- Carries the front loop of a crawler's rubber belt and keeps the belt in line.
- Measured from the wheel's middle plane, alike on both sides:
  - belt: 25.4 wide, inner face at radius 22.99, with inner teeth 1.8 high from 9.2 to 12.7;
  - a bush pressed in from each side: shank 10.09 across and 7 long, flange 14 across from 8 to 13.3;
  - sliders that hold the axle: 16 high, reaching in to 13.5;
  - end caps at 14.5.
- Load: 200 N from the belt, and up to 220 N from the ground when the loaded vehicle rests on this wheel.
- 52 rpm, in gritty water.
- 60 a year.

The wheel does not drive, so it needs no tooth gaps. Two plain lanes let the belt's teeth run free, and the whole shape can be turned from 316 bar with tread, lanes and bore in one chucking.

The belt rides on a middle band 17.6 mm wide at its own inner radius. The lanes run from 8.8 to 13.1 mm and are 2.1 mm deep, so the teeth have 0.3 mm below them and 0.4 mm at each side. The lane walls catch the teeth if the belt wanders, so no tall flanges are needed.

The wheel is 28 mm wide, which leaves 0.5 mm to each end cap. Each side is recessed to 34 mm across, because the sliders and the bushes' flanges reach inside the rim. That leaves a web 16 mm thick, enough for both 7 mm bush shanks with 2 mm between them. Under the lanes the rim is still 3.9 mm thick, ample for about 300 N.

The part in build123d (millimetres):

```python
"""Idler."""

import math
from build123d import *

LEAD = 0.4  # lead-in chamfer
EDGE = 0.3  # broken edge
LUG_PITCH = 19
LUGS_ROUND_WHEEL = 8
BELT_T = 2.4
PITCH_R = LUGS_ROUND_WHEEL * LUG_PITCH / math.tau
WHEEL_R = PITCH_R - BELT_T / 2
IDLER_HALF, IDLER_RIM, IDLER_BAND, IDLER_RECESS_D, IDLER_WEB = 14, 13.1, 8.8, 34, 8
BUSH_D = 10
SPROCKET_GAP_R = 2.1


def half_section(corners):
    """The sketch of a turned shape from its corners (radius, z); a third number is that corner's chamfer."""
    points = []
    for k, corner in enumerate(corners):
        here = Vector(corner[:2])
        if len(corner) == 2:
            points.append(here)
        else:
            points += [here + (Vector(corners[n % len(corners)][:2]) - here).normalized() * corner[2] for n in (k - 1, k + 1)]
    with BuildSketch(Plane.XZ) as sketch:
        with BuildLine():
            Polyline(points, close=True)
        make_face()
    return sketch.sketch


def groove(radius, root, start, width):
    """The corners of a groove, in the order of the profile; the width is negative where that runs toward -z."""
    return [(radius, start), (root, start), (root, start + width), (radius, start + width)]


lane, bore, recess = WHEEL_R - SPROCKET_GAP_R, BUSH_D / 2, IDLER_RECESS_D / 2
half = [(bore, IDLER_WEB, LEAD), (recess, IDLER_WEB), (recess, IDLER_HALF, EDGE), (WHEEL_R, IDLER_HALF, EDGE), *groove(WHEEL_R, lane, IDLER_RIM, IDLER_BAND - IDLER_RIM)]
with BuildPart() as idler:
    revolve(half_section(half + [(r, -z, *rest) for r, z, *rest in half[::-1]]), Axis.Z)

result = idler.part
```
